In a ball launcher, 40 to 40.6 mm balls pass through this tube from a yoke into the throwing head. It tilts in the yoke, and the head rolls on it. Origin on the tilt axis; x forward along the ball's way, z up.

- Yoke: cheeks 50.5 apart, M3 pivot screws at x = 0, M3 clamp screw at x = −10 on the left. Its roof (z = 23.1 to 25.5) and floor stop a flat back at x = 4, at 30° up and 20° down.
- Head: bearing bore 54.8 from x = 9.25 to 23.95, bore 49.8 behind it, to the head's rear end at x = 7.
- Roll ±90°, stopped by the head's 4 mm pin at x = 15.3, which points inward to radius 25 and is at the bottom at mid-roll.
- Hold every 45° by the head's 5 mm ball at x = 21.6, on top at mid-roll, sprung inward with 6 to 11.5 N to radius 26.4.
- A leaf spring 7 wide is clamped at the right pivot, 22.4 from the ball axis.
- Stuck balls must show.
- 20,000 a year.

Clear polycarbonate shows a stuck ball and is tough enough for the ears. Two mould halves form the outside, and slides form bore and notches.

The bore is 43 at the front and opens slightly toward the back. Two rings of 54.4 carry the head. Between them runs a groove 7 wide for the stop pin, with a lug on each side that ends the roll at 90°.

Five notches in the front ring have 35° flanks. The sprung ball resists with 6 to 11.5 × tan 35°, or 4 to 8 N through its centre at radius 29: about 0.12 to 0.23 N·m before friction, easy by hand.

The ears are 3.4 thick, with 4 mm holes for threaded inserts. A shallow channel inside each ear sinks the inserts' flanges and keeps the leaf from turning.

Two lips reach back, 5 below and 3 above, and lead the ball in when the barrel is tilted. A pad thickens the top of the back to radius 27.2, so the yoke's roof meets it over its full thickness.

The model, in CadQuery:

```python
"""Barrel."""

import cadquery as cq
from math import cos, radians, tan

WAY = 43  # clear width of the channel
DRAFT = 1.0
RIB_DRAFT = 0.5
PLUNGER_BALL = 5
LOCK_R = 10  # the clamp screw stands this far behind the pivot
EAR_R, EAR_Y = 16, (21.7, 25.1)
BARREL_X, BARREL_R, RING_R = (4, 23.6), 24.6, 27.2
RINGS, RING_FLANK, RING_FLAT = [(9.6, 12.3), (19.3, 23.6)], 0.25, 0.5
LIP_LS, LIP_HALF, PAD_L, PAD_HALF = (5, 3), 6, 2.4, 7  # the lips that lead the ball in, and the pad that stops the tilt
TILT_INSERT = (4, 2.6)
CHANNEL_Y, CHANNEL_RAMP = 22.4, 7  # the channel in each ear that sinks their flanges
DETENT_DEPTH = 0.6
DETENT_FLANK = 35
DETENT_STEP = 45
ROLL_RANGE = 90
PIN_D = 4
LEAF_W = 7


def turned(line):
    """A solid about x from its half outline (radius, x)."""
    return cq.Workplane("XY").polyline([(x, r) for r, x in line]).close().revolve(360, (0, 0, 0), (1, 0, 0))


def vee(surface, depth, flank):
    """The corners of a groove in which a plunger's ball lies so deep under the surface, on flanks of that slope."""
    r, slope = PLUNGER_BALL / 2, tan(radians(flank))
    apex, floor, top = surface - depth + r - r / cos(radians(flank)), surface - depth - 0.25, surface + 0.5
    return [(way * (v - apex) / slope, v) for way, v in ((1, floor), (1, top), (-1, top), (-1, floor))]


def barrel_bore():
    """The bore, the room between the ears, and the channel in each ear, which also keeps the ball spring from turning."""
    rear, half = -EAR_R - 4, LEAF_W / 2 + 0.1
    front, face = BARREL_X
    end = front + (CHANNEL_Y - 21) / tan(radians(CHANNEL_RAMP))
    channel = [(rear, -CHANNEL_Y), (front, -CHANNEL_Y), (end, -21), (end, 21), (front, CHANNEL_Y), (rear, CHANNEL_Y)]
    wide = EAR_Y[0] + (front - rear) * tan(radians(RIB_DRAFT))
    room = [(rear, -wide), (front, -EAR_Y[0]), (front, EAR_Y[0]), (rear, wide)]
    root = WAY / 2 + (face - front + 1) * tan(radians(RIB_DRAFT))
    return (
        turned([(0, front - 1), (root, front - 1), (WAY / 2, face), (0, face)])
        .union(cq.Workplane("XY").polyline(room).close().extrude(30, both=True))
        .union(cq.Workplane("XY").polyline(channel).close().extrude(half, both=True))
    )


((a, b), (c, d)), back, bore = RINGS, BARREL_X[0], WAY / 2
barrel = turned([(0, back), (BARREL_R, back), (BARREL_R, a), (RING_R, a + RING_FLANK), (RING_R, b - RING_FLANK), (BARREL_R, b),
                 (BARREL_R, c), (RING_R, c + RING_FLANK), (RING_R, d), (0, d)])

ear_outline = (
    cq.Sketch()
    .polygon([(back + 2.6, -11), (back + 2.6, 11), (-EAR_R, EAR_R - 2), (-EAR_R, 2 - EAR_R), (back + 2.6, -11)])
    .vertices("<X")
    .fillet(11)
)
ear = cq.Workplane("XZ").workplane(offset=18).placeSketch(ear_outline).extrude(EAR_Y[1] - 18, taper=DRAFT)
barrel = barrel.union(ear).union(ear.mirror("XZ"))

# A lug on each side meets the stop pin at the end of the roll
lug = (
    cq.Workplane("XY")
    .box(c - b + 2, RING_R - 0.5 - 23, 2.5, centered=False)
    .translate((b - 1, 23, PIN_D / 2))
)
barrel = barrel.union(lug).union(lug.mirror("XZ"))

# A flat under the rings keeps the gate's scar off the head's bore
flat = RING_FLAT - RING_R
rise = 10 * tan(radians(DRAFT))
barrel = barrel.cut(
    cq.Workplane("YZ", origin=(a - 1, 0, 0))
    .polyline([(-10, -RING_R - 2), (10, -RING_R - 2), (10, flat + rise), (0, flat), (-10, flat + rise)])
    .close()
    .extrude(d - a + 2)
)

barrel = barrel.cut(barrel_bore())
notch = (
    cq.Workplane("YZ", origin=(c, 0, 0))
    .polyline(vee(RING_R, DETENT_DEPTH, DETENT_FLANK))
    .close()
    .extrude(d - c)
)
for angle in range(-ROLL_RANGE, ROLL_RANGE + 1, DETENT_STEP):
    barrel = barrel.cut(notch.rotate((0, 0, 0), (1, 0, 0), angle))

# Two lips lead the ball into the tilted bore, and a pad on top meets the yoke's roof
for way, length in zip((-1, 1), LIP_LS):
    lip = turned([(bore + 0.2, back + 0.5), (bore + 0.3, back - length), (bore + 1.3, back - length), (bore + 1.55, back + 0.5)])
    tip = LIP_HALF - (length + 2) * tan(radians(2))
    sector = (
        cq.Workplane("XY")
        .polyline([(back + 1, -LIP_HALF), (back + 1, LIP_HALF), (back - length - 1, tip), (back - length - 1, -tip)])
        .close()
        .extrude(way * RING_R)
    )
    barrel = barrel.union(lip.intersect(sector))

pad = turned([(BARREL_R - 1, back), (RING_R, back), (RING_R, back + PAD_L - RING_FLANK), (BARREL_R - 1, back + PAD_L)])
pad = pad.intersect(
    cq.Workplane("XY", origin=(back - 1, 0, 0))
    .box(a - back + 1, 2 * PAD_HALF, RING_R + 1, centered=(False, True, False))
)
barrel = barrel.union(pad)

barrel = barrel.cut(cq.Workplane("XZ").circle(TILT_INSERT[0] / 2).extrude(30, both=True))
barrel = barrel.cut(cq.Workplane("XZ").center(-LOCK_R, 0).circle(TILT_INSERT[0] / 2).extrude(-30))

result = barrel
```
